- Job: the driven belt pulley on the hollow input shaft of a robot's base reducer.
- Belt: HTD 5M, 12 mm wide, its middle 16 mm from the reducer's rear face. The motor pulley has 30 teeth and a flange on each side. The motor may run at 6,000 rpm at most; the reducer shaft needs 2,771 rpm. The largest reduction within that limit is wanted.
- Shaft: 59 mm outside, 46 mm bore, standing 12 mm out of the rear face, with six M4 threads in its end on a 52.5 mm circle.
- A cable sleeve, 43 mm outside, runs through the middle and turns slowly with the reducer's output.
- The reducer goes in with the pulley already fitted, through a 118 mm bore.
- Peak torque 10 N m, reversing. Dry, closed housing.
- 400 a year.

The motor's limit sets the tooth count: 64 teeth give 2,771 x 64 / 30 = 5,911 rpm, and 65 would pass 6,000.

I turn it from 6061-T6 and mill the grooves. A 4 mm web sits on the end of the shaft and takes six M4 screws. Even at 2 kN each they hold 6 x 2,000 x 0.15 x 0.026 = 47 N m by friction, against 10. The 59 mm bore over the shaft centres the pulley for 11 mm. The screw heads sit in a 62 mm recess, inside the toothed length.

The web's 45 mm hole clears the slower sleeve by 1 mm all round. The teeth are 14 mm long for the 12 mm belt. One flange, the 106 mm hub itself, is enough because the motor pulley guides the belt on both sides. At 106 mm the pulley passes the 118 mm bore.

The part in CadQuery (millimetres):

```python
"""Pulley 5M 64. z = 0 is the hub's end, 1 mm off the reducer's rear face; z leads away from the reducer."""

import math
import cadquery as cq

# reducer's input shaft
shaft_d, bore, end_screw = 59, 46, 4
INPUT_STUB = 12
# belt
pitch, offset, depth, root_r, flank, tip_r = 5, 0.57, 2.2, 1.6, 6, 0.48
hub, belt_teeth = 8, 14
RIM, PULLEY_WEB = 3, 4
teeth = 64


def polar(radius, degrees):
    return radius * math.cos(math.radians(degrees)), radius * math.sin(math.radians(degrees))


r = teeth * pitch / math.tau - offset
hub_r = math.floor(2 * (r + RIM)) / 2
top_z = hub + belt_teeth
shaft = shaft_d / 2
stop = INPUT_STUB - 1
web_r = (bore - 1) / 2


def groove_flank():
    """One side of the groove at +x: its bottom, the ends of its straight flank, and the middle and the end of the tooth's rounded tip."""
    root, along, square = cq.Vector(r - depth + root_r, 0), cq.Vector(*polar(1, flank)), cq.Vector(*polar(1, flank + 90))
    start = root + square * (root_r + tip_r)
    tip = start + along * (math.sqrt((r - tip_r) ** 2 - start.dot(square) ** 2) - start.dot(along))
    points = (
        cq.Vector(r - depth, 0),
        root + square * root_r,
        tip - square * tip_r,
        tip + (tip.normalized() - square).normalized() * tip_r,
        tip.normalized() * r,
    )
    return [(p.x, p.y) for p in points]


bottom, low, high, middle, top = groove_flank()
groove = (
    cq.Workplane("XY", origin=(0, 0, hub))
    .moveTo(low[0], -low[1])
    .threePointArc(bottom, low)
    .lineTo(*high)
    .threePointArc(middle, top)
    .lineTo(top[0] + 1, top[1])
    .lineTo(top[0] + 1, -top[1])
    .lineTo(top[0], -top[1])
    .threePointArc((middle[0], -middle[1]), (high[0], -high[1]))
    .close()
    .extrude(belt_teeth)
    .val()
)
grooves = cq.Workplane("XY").polarArray(0, 0, 360, teeth).eachpoint(lambda loc: groove.moved(loc))

# half section of (radius, height) points
outside = [(hub_r, 0), (hub_r, hub), (r, hub), (r, top_z)]
inside = [
    (shaft + 1.5, top_z),
    (shaft + 1.5, stop + PULLEY_WEB),
    (web_r, stop + PULLEY_WEB),
    (web_r, stop),
    (shaft, stop),
    (shaft, 0.3),
    (shaft + 0.3, 0),
]
body = cq.Workplane("XZ").polyline(outside + inside).close().revolve(360, (0, 0), (0, 1))

# the bolts into the end of the reducer's input shaft
bolts = (
    cq.Workplane("XY", origin=(0, 0, stop))
    .polarArray((shaft_d + bore) / 4, 0, 360, 6)
    .circle((end_screw + 0.2) / 2)
    .extrude(PULLEY_WEB)
)

result = body.cut(grooves).cut(bolts)
```
